- Joins a rocking two-wheel axle block to the vertical column of its suspension.
- Datum: the column's axis; heights from the floor, on level ground; x along the axle, y along travel.
- The block is 64 mm wide in y and its top is at 105. It rocks on a 16 mm pin along y, at height 75, and must stop near 3°.
- Four rubber pads, 16 mm across and 10 mm high, centre the block at (±29, ±18).
- The column has a 22 mm spigot with an M8 thread and a shoulder at 131.
- A coil spring, 62 mm inside, stands at 123.
- Above is a sleeve with flats 38.4 mm apart, from 149 to 192. This part must turn it, while rising up to 18 or dropping 10 mm; 18 is the stop. A spring plate lies at 184.
- Loads: 756 N from the spring, 390 N of traction at the floor.
- 400 a year.

One piece has to hold a pin, a column, a spring and a sliding guide true to each other. I mill it from 6061-T6, which keeps it light and needs no tooling.

Two 10 mm ears reach down beside the block and carry the pin. The roof is 2 mm above the block and 80 mm wide, so its edges stop the rocking at 2.8°. Pockets 7.7 mm deep leave the pads 2.3 mm proud, which squeezes them by 0.3 mm.

The column is pressed into a bore 17 mm deep and drawn down by a countersunk screw from below. Traction bends it with 390 N x 131 mm = 51 N m, which presses the bore's ends with about 48 MPa.

A 60 mm boss centres the spring. Its floor at 131 meets the sleeve after 18 mm. Two cheeks, 38.6 mm apart, rise to 165 and turn the sleeve by its flats. They still overlap it by 6 mm in a 10 mm dip, and clear the spring plate by 1 mm at the top. Anodising hardens the sliding faces.

The model, in build123d:

```python
"""Yoke. Its boss centres the spring and is the lift's stop; the two cheeks slide on the sleeve's flats and turn it with the unit."""

from math import acos, sin, tan
from build123d import *

AXLE_Z = 75
BLOCK_Y = 32
YOKE_X = 40
YOKE_Y = 42.5
YOKE_Z = (107, 123)
YOKE_EAR = (20, AXLE_Z - 18)
ROCKER_D = 16
BOSS_D, BOSS_Z, CHEEK_Z = 60, 131, 165
ROCKER_PADS = [(x, y) for x in (-29, 29) for y in (-18, 18)]
ROCKER_POCKET = (18, 7.7)
SPIGOT_D = 22
SPIGOT_L = 17
SLEEVE_FLAT = 19.2
CHEEK_X = SLEEVE_FLAT + 0.1
CLEAR = {3: 3.4, 4: 4.5, 5: 5.5, 6: 6.6, 8: 9}
CUT = Mode.SUBTRACT
X, Y, Z = Vector(1, 0, 0), Vector(0, 1, 0), Vector(0, 0, 1)
WAY = {"x": X, "y": Y, "z": Z}


def point(axis, at, spot):
    u, v = spot[:2]
    return Vector({"x": (at, u, v), "y": (u, at, v), "z": (u, v, at)}[axis])


def rectangle(u0, u1, v0, v1, r=0):
    return [(u0, v0, r), (u1, v0, r), (u1, v1, r), (u0, v1, r)]


def window(centre, size, r=0):
    return rectangle(centre[0] - size[0] / 2, centre[0] + size[0] / 2, centre[1] - size[1] / 2, centre[1] + size[1] / 2, r)


def sketch(axis, at, outline):
    """A closed outline. A third number rounds that corner, a negative one chamfers it; "arc" marks a point on an arc."""
    spots, nodes = [point(axis, at, p) for p in outline], []
    for k, corner in enumerate(outline):
        here, r = spots[k], corner[2] if len(corner) > 2 else 0
        if r == "arc" or not r:
            nodes.append((here, r == "arc"))
            continue
        back, on = (spots[k - 1] - here).normalized(), (spots[(k + 1) % len(spots)] - here).normalized()
        half = acos(back.dot(on)) / 2
        reach = r / tan(half) if r > 0 else -r
        bulge = [(here + (back + on).normalized() * (r / sin(half) - r), True)] if r > 0 else []
        nodes += [(here + back * reach, False), *bulge, (here + on * reach, False)]
    edges = []
    for k, (here, on_arc) in enumerate(nodes):
        after, arc_next = nodes[(k + 1) % len(nodes)]
        if on_arc:
            edges.append(Edge.make_three_point_arc(nodes[k - 1][0], here, after))
        elif not arc_next and (after - here).length > 1e-6:
            edges.append(Edge.make_line(here, after))
    return Face(Wire(edges))


def prism(axis, a, b, *outlines, mode=Mode.ADD):
    extrude([sketch(axis, a, o) for o in outlines], amount=abs(b - a), dir=WAY[axis] * (1 if b > a else -1), mode=mode)


def rod(axis, a, b, d, spots=((0, 0),), mode=Mode.ADD):
    with Locations(*[Plane(point(axis, (a + b) / 2, s), z_dir=WAY[axis]) for s in spots]):
        Cylinder(d / 2, abs(b - a), mode=mode)


def holes(axis, a, b, d, spots=((0, 0),)):
    rod(axis, a, b, d, spots, CUT)


def cone(axis, a, b, da, db, spots=((0, 0),), mode=CUT):
    with Locations(*[Plane(point(axis, (a + b) / 2, s), z_dir=WAY[axis] * (1 if b > a else -1)) for s in spots]):
        Cone(da / 2, db / 2, abs(b - a), mode=mode)


def sunk_holes(axis, face, back, d, spots=((0, 0),)):
    """Clearance holes, countersunk in the face for ISO 10642."""
    holes(axis, face, back, CLEAR[d], spots)
    cone(axis, face, face + (2.24 * d - CLEAR[d]) / 2 * (1 if back > face else -1), 2.24 * d, CLEAR[d], spots)


(roof, top), (ear, tip) = YOKE_Z, YOKE_EAR
with BuildPart() as yoke:
    prism("z", roof, top, rectangle(-YOKE_X, YOKE_X, -YOKE_Y, YOKE_Y, 4))
    prism("z", tip, roof, rectangle(-ear, ear, BLOCK_Y + 0.5, YOKE_Y), rectangle(-ear, ear, -YOKE_Y, -BLOCK_Y - 0.5))
    rod("z", top, CHEEK_Z, BOSS_D)
    prism("z", BOSS_Z, CHEEK_Z, window((0, 0), (2 * CHEEK_X, 2 * BOSS_D)), mode=CUT)
    holes("y", -YOKE_Y, YOKE_Y, ROCKER_D, [(0, AXLE_Z)])
    holes("z", BOSS_Z - SPIGOT_L, BOSS_Z, SPIGOT_D)
    cone("z", BOSS_Z, BOSS_Z - 0.5, SPIGOT_D + 1, SPIGOT_D)
    sunk_holes("z", roof, BOSS_Z - SPIGOT_L, 8)
    holes("z", roof, roof + ROCKER_POCKET[1], ROCKER_POCKET[0], ROCKER_PADS)

result = yoke.part
```
